- Closes a row of nine rollers on either face of a 100 mm omni wheel; the same piece must serve both faces. 6,000 a year.
- Datum: the wheel's axis and the pin plane, where it meets the roller carrier.
- Pins 3 × 26 mm, tangent at 40.5 mm radius, at 20°, 60° and so on. Rollers with washers: 19 mm across, 20.7 mm long.
- The carrier has 3.7 mm pegs, 2.5 mm long, at 17.6 mm radius and 105°, 225° and 345°.
- The two plates lie 20 mm apart. Six M5 × 30 cap screws with plain nuts, three from each side, at 0°, 60° and so on, and three M4 × 40 cap screws, 120° apart and midway between M5 screws, pass both on a 47.5 mm circle. The M4 screws also hold the hub, with 5 mm lock nuts behind its flange.
- On one face a hub sits flat: flange 56 mm across and 4.5 mm thick, pilot 27.3 mm across and 3 mm long.
- Load: 33 N on one roller, 24 N along its pin.

A hub must sit flat on this face, so every screw head and nut has to sink below it. I mould the plate in glass-filled PA6, 8.5 mm high, with a recess 57.5 mm across and 0.5 mm deep for the flange.

Twelve hexagon pockets lie on the bolt circle. Three, 8.1 mm across flats, keep the M5 nuts from turning. Three of 8.7 mm take M5 heads, and six of 7.2 mm suit M4 heads. With pocket depths of 6 and 5.4 mm, an M5 × 30 screw ends 0.7 mm past its nut and still under the seat. Since nuts and heads alternate, the plate works on both sides and needs one tool.

Half-round seats close on the pins, and chamfers lead the washers in. Cored holes from the pin side leave about 2.5 mm of skin. The peg holes are 3.85 mm, wider than the other cores on their ring, so the plate goes on with its rollers in line.

The part in CadQuery (millimetres):

```python
"""Retaining plate. Either face of the wheel, with the flange's recess and twelve hexagon pockets."""

import math
import cadquery as cq

WHEEL_D = 100
ROLLERS = 9
ROLLER_D = 19
PIN_R = (WHEEL_D - ROLLER_D) / 2
PIN_D, PIN_L, PIN_PLAY, PIN_END_PLAY = 3, 26, 0.1, 0.6
SLOT_W, SLOT_R, SLOT_CORNER_R = 21, 30.5, 2.5
SLOT_LEAD_IN, SLOT_LEAD_L = 0.5, 9  # guides the washers in beside each pin seat
SPOKE_R, SPOKE_TIP_H, SPOKE_ROOT_R, SPOKE_EDGE_R = 47.5, 6, 33, 1
SPOKE_RIM, SPOKE_SINK = 1, 1.2
PLATE_H = 8.5
RECESS_D, RECESS_DEPTH = 57.5, 0.5
BORE_D, BOLT_PCD = 27.5, 47.5
SCREW_POCKET, NUT_POCKET = (8.7, 5.4), (8.1, 6)  # hexagon across flats, depth: each M5 screw ends past its nut and under the face
BOLT_POCKET = (7.2, 6)  # an M4 hub bolt ends just past its lock nut, clear of the screw that holds the hub on its shaft
DRAFT = 1
CORE_RINGS = [(17.6, 3.4), (27.2, 2.8)]  # radius and diameter of the cored holes that keep the walls even
SPOKE_CORE = (38.5, 2.4, 4)  # radius, diameter, depth
SKIN = 2.5
PEG_D = 3.7
PEG_PLAY = 0.15
PLATE_PEGS = (15, 135, 255)
CLEAR = {2.5: 2.7, 3: 3.4, 4: 4.4, 5: 5.4}  # clearance holes


def polar(r, angle):
    return r * math.cos(math.radians(angle)), r * math.sin(math.radians(angle))


def slope(angle):
    return math.tan(math.radians(angle))


ROLLER_ANGLES = [(k + 0.5) * 360 / ROLLERS for k in range(ROLLERS)]
NUT_ANGLES, HEAD_ANGLES = range(0, 360, 120), range(60, 360, 120)  # three screws go in from each side, so one plate serves both
BOLT_ANGLES = range(30, 360, 60)
POCKETS = [(NUT_ANGLES, NUT_POCKET, CLEAR[5]), (HEAD_ANGLES, SCREW_POCKET, CLEAR[5]), (BOLT_ANGLES, BOLT_POCKET, CLEAR[4])]
CORE_ANGLES = range(15, 360, 30)


def copies(tool, places):
    """The tool at each place on the stack."""
    return places.eachpoint(lambda loc: tool.val().moved(loc))


def around(r, angles):
    return cq.Workplane("XY").pushPoints([polar(r, a) for a in angles])


def half_section(points):
    """A half section (radius, z), to be revolved about Z."""
    return cq.Workplane("XZ").polyline(points).close()


def drafted_pocket(outline, top, depth):
    """What a mould's steel takes out, sunk from z = top; the outline is symmetric about x."""
    steel = cq.Workplane("XY").placeSketch(outline).extrude(depth, taper=DRAFT)
    return steel.rotate((0, 0, 0), (1, 0, 0), 180).translate((0, 0, top))


def hexagon(across_flats):
    r = across_flats / 2 / math.cos(math.radians(30))
    corners = [polar(r, a) for a in range(30, 390, 60)]
    return cq.Sketch().polygon(corners + corners[:1])


def spoked_disc(height):
    """Half a row of the wheel: a disc with nine roller slots, and a sunk triangle on each sloping spoke."""
    lean, half_pitch = slope(DRAFT), ROLLER_ANGLES[0]
    apex = (SLOT_W / 2 + lean * height + SPOKE_RIM) / math.sin(math.radians(half_pitch))
    far = SPOKE_R - SPOKE_RIM - SPOKE_EDGE_R / 2
    half_w = (far - apex) * slope(half_pitch)
    triangle = (
        cq.Sketch()
        .polygon([(apex, 0), (far, -half_w), (far, half_w), (apex, 0)])
        .vertices()
        .fillet(0.4)
    )
    floor = half_section(
        [(0, 0), (SPOKE_R, 0), (SPOKE_R, SPOKE_TIP_H - SPOKE_SINK), (SPOKE_ROOT_R, height - SPOKE_SINK), (0, height - SPOKE_SINK)]
    ).extrude(SLOT_W, both=True)
    sunk = drafted_pocket(triangle, height + 1, height + 3 - SPOKE_TIP_H).cut(floor)

    # drawn with a slot on +x, then turned by half a pitch
    outline = (
        cq.Sketch()
        .circle(SPOKE_R)
        .parray(SLOT_R + (ROLLER_D + 5) / 2, 0, 360, ROLLERS)
        .rect(ROLLER_D + 5, SLOT_W, mode="s")
        .reset()
        .vertices()
        .filter(lambda v: v.Center().Length < PIN_R)
        .fillet(SLOT_CORNER_R)
        .reset()
        .vertices()
        .filter(lambda v: v.Center().Length > PIN_R)
        .fillet(SPOKE_EDGE_R)
        .reset()
    )
    bore_foot = (BORE_D / 2 + lean * (height + 1), -1)
    tip = (SPOKE_R + 0.2, SPOKE_TIP_H)
    section = (
        cq.Sketch()
        .polygon([bore_foot, (SPOKE_R + 0.2, -1), tip, (SPOKE_ROOT_R, height), (BORE_D / 2, height), bore_foot])
        .vertices(cq.selectors.NearestToPointSelector((*tip, 0)))
        .fillet(1.5 * SPOKE_EDGE_R)
        .reset()
    )
    envelope = cq.Workplane("XZ").placeSketch(section).revolve(360, (0, 0, 0), (0, 1, 0))
    return (
        cq.Workplane("XY")
        .placeSketch(outline)
        .extrude(height + 1, taper=DRAFT)
        .intersect(envelope)
        .rotate((0, 0, 0), (0, 0, 1), half_pitch)
        .cut(copies(sunk, cq.Workplane("XY").polarArray(0, 0, 360, ROLLERS)))
    )


def peg(diameter, length):
    """A drafted peg with its lead-in, standing on z = 0; a larger one forms its hole."""
    r, end = diameter / 2, diameter / 2 - slope(DRAFT) * length
    return half_section([(0, 0), (r, 0), (end, length - 0.4), (end - 0.4, length), (0, length)]).revolve(360, (0, 0, 0), (0, 1, 0))


def spoke_cores():
    """What the mould's core forms in the spokes: half-round pin seats, the slots' lead-ins, and a hole that evens out the wall"""
    ring, d, depth = SPOKE_CORE
    pin = cq.Workplane("XZ").circle((PIN_D + PIN_PLAY) / 2).extrude((PIN_L + PIN_END_PLAY) / 2, both=True)
    lead_in = cq.Workplane("XY").rect(SLOT_LEAD_L, SLOT_W + 2 * SLOT_LEAD_IN).extrude(1.5 * SLOT_LEAD_IN, taper=45)
    cores = copies(pin.union(lead_in), cq.Workplane("XY").polarArray(PIN_R, ROLLER_ANGLES[0], 360, ROLLERS))
    return cores.add(copies(peg(d, depth), cq.Workplane("XY").polarArray(ring, 0, 360, ROLLERS)))


def bolt_hole(diameter, height):
    return cq.Workplane(obj=cq.Solid.makeCone(diameter / 2 + slope(DRAFT) * height, diameter / 2, height))


def plate_cores():
    """All that the core takes out of a plate"""
    seat, peg_holes = PLATE_H - RECESS_DEPTH, [360 - a for a in PLATE_PEGS]
    cores = spoke_cores()
    for (ring, d), taken in zip(CORE_RINGS, (peg_holes, ())):
        cores.add(copies(peg(d, seat - SKIN), around(ring, [a for a in CORE_ANGLES if a not in taken])))
    cores.add(copies(peg(PEG_D + PEG_PLAY, seat - SKIN), around(CORE_RINGS[0][0], peg_holes)))
    for angles, (_, depth), hole in POCKETS:
        cores.add(copies(bolt_hole(hole, seat - depth), around(BOLT_PCD / 2, angles)))
    return cores


seat = PLATE_H - RECESS_DEPTH
recess = cq.Solid.makeCone(RECESS_D / 2 - 0.2, RECESS_D / 2, RECESS_DEPTH, pnt=cq.Vector(0, 0, seat))
plate = spoked_disc(PLATE_H).cut(cq.Workplane(obj=recess))
for angles, (flats, depth), _ in POCKETS:
    pocket = drafted_pocket(hexagon(flats + 2 * slope(DRAFT) * depth), seat, depth)
    plate = plate.cut(copies(pocket, around(BOLT_PCD / 2, angles)))
plate = plate.cut(plate_cores())

result = plate
```
